Two AA cells in a child's remote need a cover that opens only with a tool and keeps its screws. Take the centre of the battery opening as x = y = 0 and the remote's joint plane as z = 0. The remote's back lies at z -18.7 there and falls away by 7° toward +y. Its recess is 78.3 x 35.3 mm with 3 mm corners and a floor 1.8 mm in from the back. The cells lie along x at y ±7.45, with their undersides at z -16. At x ±34.5 the recess has round pockets, 7.4 mm across, up to z -14. The screws there have a 2.2 mm thread, a shank relieved to 1.5 mm and a 4.2 mm head. The cover must hold both cells, 23 g each, when the remote falls 850 mm. Yearly need: 100,000.

A flat plate fills the recess: 78 x 35 mm, 1.4 mm thick, in moulded ABS like any cover that gets dropped. It lies 0.4 mm below the back, so the remote doesn't rest on it.

Because the back slopes and the cells don't, the plate closes under the cell at -y but leaves a gap under the other. Two ribs at x ±16, each 1.2 mm thick, fill that gap up to z -16.2, which is 0.2 mm off the cell.

Round bosses of 7.2 mm rise into the pockets. They give each screw head a 4.7 mm well with a seat 1.6 mm thick. The hole through the seat is 1.9 mm: the 2.2 mm thread cuts its way through once, then the 1.5 mm shank turns freely and the thread can't fall back. The ribs and bosses all point one way, so the mould needs no slide.

The model, in CadQuery:

```python
"""Battery door. Here the middle of the battery opening lies at x = 0, y = 18; z = 0 is the remote's joint plane."""

import math
import cadquery as cq

RIB = 1.2
RIB_DRAFT = 0.6
SMALL_SCREW_HEAD = 4.2
SEAT = 1.6
REMOTE_SLOPE = 7
REMOTE_DEPTH = 16.5
AA_D = 14.3
BAY_Y = 18
BAY_ROOF = -1.5
DOOR, DOOR_WALL, DOOR_SINK = (78, 35), 1.4, 0.4
DOOR_SCREWS = ((34.5, BAY_Y, -14), (-34.5, BAY_Y, -14))
DOOR_HOLE = 1.9


def tan(degrees):
    return math.tan(math.radians(degrees))


def flared_rod(diameter, at, start, end, draft):
    """A cone that runs down from start and widens toward end."""
    height = start - end
    return cq.Workplane(
        obj=cq.Solid.makeCone(
            diameter / 2,
            diameter / 2 + height * tan(draft),
            height,
            cq.Vector(*at, start),
            cq.Vector(0, 0, -1),
        )
    )


def behind(inset, y0, y1, bottom, half_width):
    """What lies behind a plane so far inside the remote's sloping back, down to bottom."""
    level = inset - REMOTE_DEPTH
    return (
        cq.Workplane("YZ")
        .polyline(
            [
                (y0, bottom),
                (y1, bottom),
                (y1, level - y1 * tan(REMOTE_SLOPE)),
                (y0, level - y0 * tan(REMOTE_SLOPE)),
            ]
        )
        .close()
        .extrude(half_width, both=True)
    )


CELLS_Z = BAY_ROOF - AA_D / 2 - 0.2


def battery_door():
    """Its ribs keep the cell at y = 25.45 up. Its screws cut their way through it once, and then stay in it."""
    door = (
        behind(DOOR_SINK + DOOR_WALL - 0.02, BAY_Y - DOOR[1] / 2, BAY_Y + DOOR[1] / 2, -24, DOOR[0] / 2)
        .edges("|Z")
        .fillet(3)
    )

    rib_top, rib_foot = CELLS_Z - AA_D / 2 - 0.2, -21
    flare = 2 * (rib_top - rib_foot) * tan(RIB_DRAFT)
    for x in (-16, 16):
        rib = (
            cq.Workplane("XY", origin=(x, BAY_Y + 5, rib_foot))
            .rect(RIB + flare, 16 + flare)
            .workplane(offset=rib_top - rib_foot)
            .rect(RIB, 16)
            .loft(ruled=True)
        )
        door = door.union(rib)

    for *at, level in DOOR_SCREWS:
        door = door.union(flared_rod(7.2, at, level, -30, 1))

    door = door.cut(behind(DOOR_SINK, -10, 50, -40, 50))

    for *at, level in DOOR_SCREWS:
        hole = cq.Workplane("XY", origin=(*at, level + 1)).circle(DOOR_HOLE / 2).extrude(-(1 + SEAT + 0.2))
        door = door.cut(flared_rod(SMALL_SCREW_HEAD + 0.5, at, level - SEAT, -30, 1)).cut(hole)
    return door


result = battery_door()
```
